- Closes the gap round a servo's lead where it leaves the case, keeps grit out and guards the wires against the metal edge.
- Datum: the case's outer end face, 40.5 mm from the other end, and the servo's base.
- Opening: 5.6 wide, 3 high, corner radius 0.5, centred 3.3 above the base, in a wall 1.2 thick, which a rebate on its inside thins to 0.8 between heights 2.6 and 3.6. It is split at height 2.6 and closes round the part from above and below.
- Lead: three wires of 1.2 diameter side by side, fitted before they are soldered.
- Inside the wall: 1.45 deep to the circuit board, 7.4 wide, floor 1 above the base.
- Outside: the servo tilts lead end first through a 41 mm long opening in 3 mm plate, so stay low and within 4 mm of the wall.
- Dust, grease, bending of the lead; 20,000 a year.

Grease inside and grit outside suit nitrile rubber, compression moulded over a blade that leaves a 3.6 x 1.2 slot for the wires.

The neck is 6 x 3.4 in a 5.6 x 3 opening. As the two halves of the case close they squeeze it by 0.2 a side, which seals the opening and grips the lead. A flange inside, 7 x 4.2 and 1 thick, stops it from being pulled out. It leaves 0.45 to the board.

Outside, a snout supports the wires for 3.4 mm and tapers by 7° a side, so that it bends more easily toward its tip. It is 7 wide, which stops the part from being pushed in, but only 3.2 high, since height there costs clearance when the servo is tilted into its opening.

CAD program (FreeCAD, mm):

```python
"""Grommet. The origin is on the servo's base, at the middle of the case's length and width; +X points out along the lead, and the case's outer end face is at X = LENGTH / 2 = 20.25."""

import math

import FreeCAD as App
import Part
from FreeCAD import Vector

LENGTH = 40.5
WALL = 1.2
LEAD_Z = 3.3
CORE_D = 1.2
NOTCH_R = 0.5
GROMMET_COLLAR = (7, 4.2)
GROMMET_FLANGE_T = 1
GROMMET_NECK = (6, 3.4)  # the notch squeezes it onto the lead
SNOUT, SNOUT_L, SNOUT_TAPER, LEAD_SLOT = (7, 3.2), 3.4, 7, (3 * CORE_D, CORE_D)
INNER_END = LENGTH / 2 - WALL


def rounded_rectangle(x, width, height, radius):
    """Wire across the lead at x, centred on it."""
    y, z = width / 2 - radius, height / 2 - radius
    corners = ((y, z, 0), (-y, z, 90), (-y, -z, 180), (y, -z, 270))
    arcs = []
    for cy, cz, start in corners:
        points = []
        for angle in (start, start + 45, start + 90):
            a = math.radians(angle)
            points.append(Vector(x, cy + radius * math.cos(a), LEAD_Z + cz + radius * math.sin(a)))
        arcs.append(points)
    edges = []
    for i, points in enumerate(arcs):
        edges.append(Part.Arc(*points).toShape())
        edges.append(Part.LineSegment(points[2], arcs[(i + 1) % 4][0]).toShape())
    return Part.Wire(edges)


collar = Part.Face(rounded_rectangle(INNER_END - GROMMET_FLANGE_T, *GROMMET_COLLAR, 2 * NOTCH_R)).extrude(Vector(GROMMET_FLANGE_T, 0, 0))
neck = Part.Face(rounded_rectangle(INNER_END, *GROMMET_NECK, NOTCH_R)).extrude(Vector(WALL, 0, 0))

inset = SNOUT_L * math.tan(math.radians(SNOUT_TAPER))
snout = Part.makeLoft([
    rounded_rectangle(LENGTH / 2, *SNOUT, 2 * NOTCH_R),
    rounded_rectangle(LENGTH / 2 + SNOUT_L, SNOUT[0] - 2 * inset, SNOUT[1] - 2 * inset, 2 * NOTCH_R - inset),
], True, True)

grommet = collar.fuse([neck, snout]).removeSplitter()

r = LEAD_SLOT[1] / 2
y = LEAD_SLOT[0] / 2 - r
slot = Part.Wire([
    Part.LineSegment(Vector(0, -y, LEAD_Z - r), Vector(0, y, LEAD_Z - r)).toShape(),
    Part.Arc(Vector(0, y, LEAD_Z - r), Vector(0, y + r, LEAD_Z), Vector(0, y, LEAD_Z + r)).toShape(),
    Part.LineSegment(Vector(0, y, LEAD_Z + r), Vector(0, -y, LEAD_Z + r)).toShape(),
    Part.Arc(Vector(0, -y, LEAD_Z + r), Vector(0, -y - r, LEAD_Z), Vector(0, -y, LEAD_Z - r)).toShape(),
])
grommet = grommet.cut(Part.Face(slot).extrude(Vector(LENGTH, 0, 0)))

result = grommet
Part.show(result)
```
